- Closes the spring room of a pump's pressure cut-off valve and carries its adjuster.
- Datum: the valve body's sealing face, with an M24 x 1.5 O-ring port (ISO 6149 form, 25.8 mm mouth, 22.5 mm tap hole).
- Inside the body, a 20.5 mm spring seat rests with its face at 24.5 mm. The cap must stop it after 2 mm of travel, without trapping oil.
- Outside, a 17.9 mm plunger carries an O-ring 18.5 mm across when free. Its back stands 19 mm from the datum at the 250 bar setting, and must be able to move 2.5 mm out and 1 mm in, no further.
- The plunger's 4 mm pin meets an M8 x 25 set screw at 24.5 mm. The screw has a 5.5 mm dog and a locknut.
- The spring is 17 mm across and pushes with up to 870 N.
- A 21 mm cap stands 27.5 mm away, axis to axis.
- Case oil at 2 bar inside; mud and weather outside.
- Quantity: 3,000 a year.

One turned piece can seal the port, guide the plunger and set every stop. I make it from 27 mm hexagon bar in free-cutting steel, with the corners turned to 30 mm, which leaves 2 mm to the next cap. Paint protects the outside.

The nose reaches 22.5 mm into the body and stops the spring seat there. A slot across it, 3 mm wide and 1 mm deep, lets oil under the seat.

The 18 mm bore ends 21.5 mm outside the datum, which stops the plunger 2.5 mm out. Inward, the screw's dog meets a step after 1 mm, where only the 4 mm pin passes on through a 4.2 mm hole.

The bore's mouth tapers from 19 mm over 3 mm. At the slot's floor it is still 18.7 mm wide, so the plunger's O-ring passes the slot's edges untouched. A 1.5 mm vent, 1 mm from the bore's floor, releases air behind the plunger, and the O-ring never reaches it.

The neck behind the thread keeps a 1.9 mm wall, or 119 mm². The spring loads it with 870 / 119 = 7 MPa, besides the pull from tightening.

The model, in CadQuery:

```python
"""Cut-off cap."""

import math
import cadquery as cq

M24 = dict(d=24, stud=12, neck=21.8, neck_l=3)  # the cap's stud, in the form of ISO 6149
SPOOL_LAP = 1
CUTOFF = dict(port=M24, drop=0, flats=27, round=30, length=37.5, bore=18)
SEAT_Z = 24.5
SPOOL_TRAVEL = 2 * SPOOL_LAP
VENT_D = 1.5
ADJUSTER_D = 8
ADJUSTER_PITCH = 1.25
ADJUSTER_STOP = 14
CAP_WALL = 16
PLUNGER_PIN = 4


def turned(profile):
    """A closed profile of (r, z) about z."""
    return cq.Workplane("XZ").polyline(profile).close().revolve(360, (0, 0, 0), (0, 1, 0))


def tapped(d, pitch, depth):
    return [(d, depth), (round(d - pitch, 1), round(depth + 1.6 * pitch, 1))]


def cap_profile(stage):
    size, r, end, nose = stage["port"], stage["round"] / 2, -stage["length"], SEAT_Z - stage["drop"] - SPOOL_TRAVEL
    neck, thread = size["neck"] / 2, size["d"] / 2
    return [
        (0, nose),
        (neck, nose),
        (neck, size["stud"]),
        (thread, size["stud"] - thread + neck),
        (thread, size["neck_l"]),
        (neck, size["neck_l"]),
        (neck, 0),
        (r, 0),
        (r, end + 0.8),
        (r - 0.8, end),
        (0, end),
    ]


ADJUSTER_HOLE = [*tapped(ADJUSTER_D, ADJUSTER_PITCH, ADJUSTER_STOP - 2), (PLUNGER_PIN + 0.2, CAP_WALL)]


def cap_vent(stage):
    """Lets the air out from behind the plunger"""
    return cq.Workplane("XZ", origin=(0, stage["flats"] / 2, CAP_WALL + 1 - stage["length"]))


NOSE_SLOT = (3, 1)  # lets oil under the spring seat while this lies on the nose


def cap_mouth(stage):
    """Leads the plunger's O-ring in, past the slot"""
    r, nose = stage["bore"] / 2, cap_profile(stage)[0][1]
    return [(r + 0.5, nose), (r, nose - 3)]


stage = CUTOFF

mouth = cap_mouth(stage)
hexagon = (
    cq.Workplane("XY")
    .polygon(6, stage["flats"] / math.cos(math.radians(30)))
    .extrude(50, both=True)
)
bore = (
    cq.Workplane("XY", origin=(0, 0, CAP_WALL - stage["length"]))
    .circle(stage["bore"] / 2)
    .extrude(70)
)
piece = turned(cap_profile(stage)).intersect(hexagon).cut(bore)

for d, depth in ADJUSTER_HOLE:
    piece = piece.cut(cq.Workplane("XY", origin=(0, 0, -stage["length"])).circle(d / 2).extrude(depth))

piece = piece.cut(cap_vent(stage).circle(VENT_D / 2).extrude(stage["flats"] / 2))
piece = piece.cut(turned([(0, mouth[0][1]), *mouth, (0, mouth[1][1])]))
piece = piece.cut(
    cq.Workplane("XY", origin=(0, 0, mouth[0][1] - NOSE_SLOT[1]))
    .rect(stage["round"], NOSE_SLOT[0])
    .extrude(5)
)

result = piece
```
